The stator core of a small servo motor is a ring of twelve equal segments, each wound by itself before the ring is closed. Design one segment; 240,000 are needed a year.

- The ring is shrunk into an aluminium frame with a 55 mm bore and must still grip at 100 °C.
- The rotor inside is 25.9 mm across, with magnets 54.6 mm long. Leave at least 0.4 mm of air.
- Each tooth carries up to 0.32 mWb, alternating at up to 333 Hz.
- Each coil has 52 turns of wire, 0.68 mm over the enamel.
- An insulator sits on each end of the segment, located by a peg 1.4 mm across and 1.5 long, on the tooth's centreline 25.4 mm from the motor's axis.
- Neighbouring segments must line up without glue while the ring is closed.

Flux that alternates at 333 Hz calls for thin sheet, so the segment is a stack of 0.35 mm M270-35A, punched in a progressive die and bonded with baked varnish. The stack is 54.6 mm long, like the magnets.

The tooth is 4 mm wide: 0.32 mWb over 4 x 54.6 mm is 1.47 T, short of hard saturation. Half of that flux turns each way into the yoke, but a seam carries most a moment later, when the teeth on its two sides have equal and opposite flux: 0.32/√3, or 0.185 mWb. The yoke is 2.1 mm thick at the seam and runs at 1.61 T there, still short of hard saturation. The rest of the section is left to copper.

The bore is 26.8 mm, which leaves 0.45 mm of air. The outside is 55.09 mm, 0.09 over the frame's bore, because about half of that is lost to the aluminium's growth at 100 °C.

One flank has a round tongue of 0.8 mm and the other a groove 0.04 wider, so neighbours slide together and line up. A 1.6 mm hole takes the insulators' pegs. It leaves 1.52 mm of iron on each side at the tooth's root, where 0.32 mWb over 3.04 x 54.6 mm is 1.93 T. The steel is saturated there, but only for about half a millimetre: at some 50 kA/m that takes 25 A, about 1% of the 2,500 A or so that a magnet drives.

The part in CadQuery (millimetres):

```python
"""Stator lamination. A segment of the core, as a bonded stack of sheets: the tooth that points along y, with its share of the yoke."""

import math
import cadquery as cq

SLOTS = 12
STATOR_D, STATOR_BORE, SHRINK = 55, 26.8, 0.09  # half of the shrink is left with the frame at 100 C
STACK_L = 54.6
TOOTH_W, SHOE_Y, YOKE_Y, SLOT_MOUTH, SLOT_R = 4, 14.3, 24.6, 2, 0.5
PEG_Y = 25.4
PEG_HOLE = 1.6
TENON_Y, TENON_D, TENON_PLAY = 26.5, 0.8, 0.04  # tongue and groove between two segments


def polar(radius, angle):
    return radius * math.cos(math.radians(angle)), radius * math.sin(math.radians(angle))


HALF_SLOT = 180 / SLOTS


def slot_corners():
    """One side of a slot drawn about the y axis, from its floor to the shoe's tip; the slots are turned to either side of the tooth later."""
    cos, sin = polar(1, HALF_SLOT)
    tip = (SHOE_Y * sin - SLOT_MOUTH / 2) / cos
    along_tooth = [(-TOOTH_W / 2, YOKE_Y), (-TOOTH_W / 2, SHOE_Y), (-tip, SHOE_Y)]
    return [(0, YOKE_Y / cos)] + [(x * cos + y * sin, y * cos - x * sin) for x, y in along_tooth]


def slot_cutter():
    side = slot_corners() + [(SLOT_MOUTH / 2, STATOR_BORE / 2 - 1)]
    return (
        cq.Workplane("XY")
        .polyline([(-x, y) for x, y in side[:0:-1]] + side)
        .close()
        .extrude(STACK_L)
        .edges("|Z")
        .filter(lambda e: abs(abs(e.Center().x) - SLOT_MOUTH / 2) > 0.1)
        .fillet(SLOT_R)
    )


flanks = (90 - HALF_SLOT, 90 + HALF_SLOT)
slot = slot_cutter()
segment = (
    cq.Workplane("XY")
    .polyline([(0, 0)] + [polar(STATOR_D, angle) for angle in flanks])
    .close()
    .extrude(STACK_L)
)

lamination = (
    cq.Workplane("XY")
    .circle((STATOR_D + SHRINK) / 2)
    .circle(STATOR_BORE / 2)
    .extrude(STACK_L)
    .cut(slot.rotate((0, 0, 0), (0, 0, 1), -HALF_SLOT))
    .cut(slot.rotate((0, 0, 0), (0, 0, 1), HALF_SLOT))
    .intersect(segment)
    .moveTo(*polar(TENON_Y, flanks[0]))
    .circle(TENON_D / 2)
    .extrude(STACK_L)
    .moveTo(*polar(TENON_Y, flanks[1]))
    .circle((TENON_D + TENON_PLAY) / 2)
    .cutBlind(STACK_L)
    .moveTo(0, PEG_Y)
    .circle(PEG_HOLE / 2)
    .cutBlind(STACK_L)
)

result = lamination
```
